Soft sheet lifts with a vibrating blade unless something holds it down. This foot slides over foam, carpet and gasket sheet round the blade. Datum: the sole, on the blade's axis.
- Carried by a metal cap with an M34 x 1 male thread, 7 mm long, whose seat is 17 mm above the sole.
- Pressed down with up to 11.3 N.
- Blade: 6 x 1 mm, on the axis, moving 5 mm up and down.
- With the foot pushed fully up, a 27 mm barrel end and a 15 mm blade holder come down to 6 mm above the sole.
- Must ride over steps of 3 mm in any direction without marking the sheet.
- The whole foot passes through a 40 mm bore.
- Dry, linty, up to 35 °C.
- 300 a year, plus spares; changed by hand.

A foot that rubs on sheet all day should be slippery and soft-edged, and cheap to replace. Acetal does that without a coating. At 300 a year a mould would not pay, so it is turned and threaded from rod.

It is 39.7 mm across, to pass the 40 mm bore. The sole is a 20 mm flat inside a 20 degree cone, which rises 3.6 mm towards the rim and ends in a 2 mm radius. A 3 mm step therefore meets a slope and lifts the foot.

The blade hole is 9 mm, leaving about 1.5 mm at the blade's edges. Soft sheet that swells into the hole could catch on a square edge and be marked, so the hole's edge in the sole has a 1 mm radius. That opens the hole to 11 mm at the sole and leaves a flat ring 4.5 mm wide round it. Inside, the floor is 4 mm above the sole, so the barrel end and blade holder stay 2 mm clear when the foot is pushed up. Where the cone runs under the wall, about 2.4 mm of floor remains. The M34 x 1 thread has a relief groove at its bottom, and the flat rim seats on the cap.

CAD program (build123d, mm):

```python
"""Presser foot."""

import math
from build123d import *

RELIEF_W = 1.5
FOOT_H = 17
CAP_D = 39.7
CAP_THREAD = 34
CAP_THROAT = 29
FOOT_SOLE = 4
FOOT_HOLE = 9
FOOT_HOLE_R = 1  # soft sheet swells into the hole and would catch on a square edge
FOOT_R = 2
FOOT_FLAT, FOOT_SLOPE = 20, 20  # a shallow cone round the flat sole rides over steps of 3 mm
FOOT_RISE = (CAP_D - FOOT_FLAT) / 2 * math.tan(math.radians(FOOT_SLOPE))
FOOT = ([(FOOT_FLAT, 0), (CAP_D, FOOT_RISE, -FOOT_R), (CAP_D, FOOT_H, 0.3)],
        [(FOOT_HOLE, 0, -FOOT_HOLE_R), (FOOT_HOLE, FOOT_SOLE), (CAP_THROAT, FOOT_SOLE), (CAP_THROAT, 8), (CAP_THREAD, 8), (CAP_THREAD, FOOT_H, 0.3)])
FOOT_RELIEF = [(CAP_THREAD + 0.3, 8, 8 + RELIEF_W)]


def half_section(outside, inside=()):
    """The section to revolve, from an outer and an inner outline that both run upward."""
    ends = [] if inside and inside[-1][1] == outside[-1][1] else [(0, outside[-1][1])] + [(0, (inside or outside[:1])[-1][1])]
    points = [*outside, *ends, *inside[::-1]]
    with BuildSketch(Plane.XZ) as section:
        Polygon(*[(p[0] / 2, p[1]) for p in points], align=None)
        for d, z, size in (p for p in points if len(p) == 3):
            corner = section.vertices().sort_by_distance((d / 2, z, 0))[0]
            chamfer(corner, size) if size > 0 else fillet(corner, -size)
    return section.sketch


def grooves(rows, inside=False):
    """The section of turned grooves (floor diameter, from, to)."""
    with BuildSketch(Plane.XZ) as section:
        for d, z0, z1 in rows:
            with Locations((d / 2, z0)):
                Rectangle(3, z1 - z0, align=(Align.MAX if inside else Align.MIN, Align.MIN))
    return section.sketch


with BuildPart() as foot:
    revolve(half_section(*FOOT), Axis.Z)
    revolve(grooves(FOOT_RELIEF, inside=True), Axis.Z, mode=Mode.SUBTRACT)

result = foot.part
```
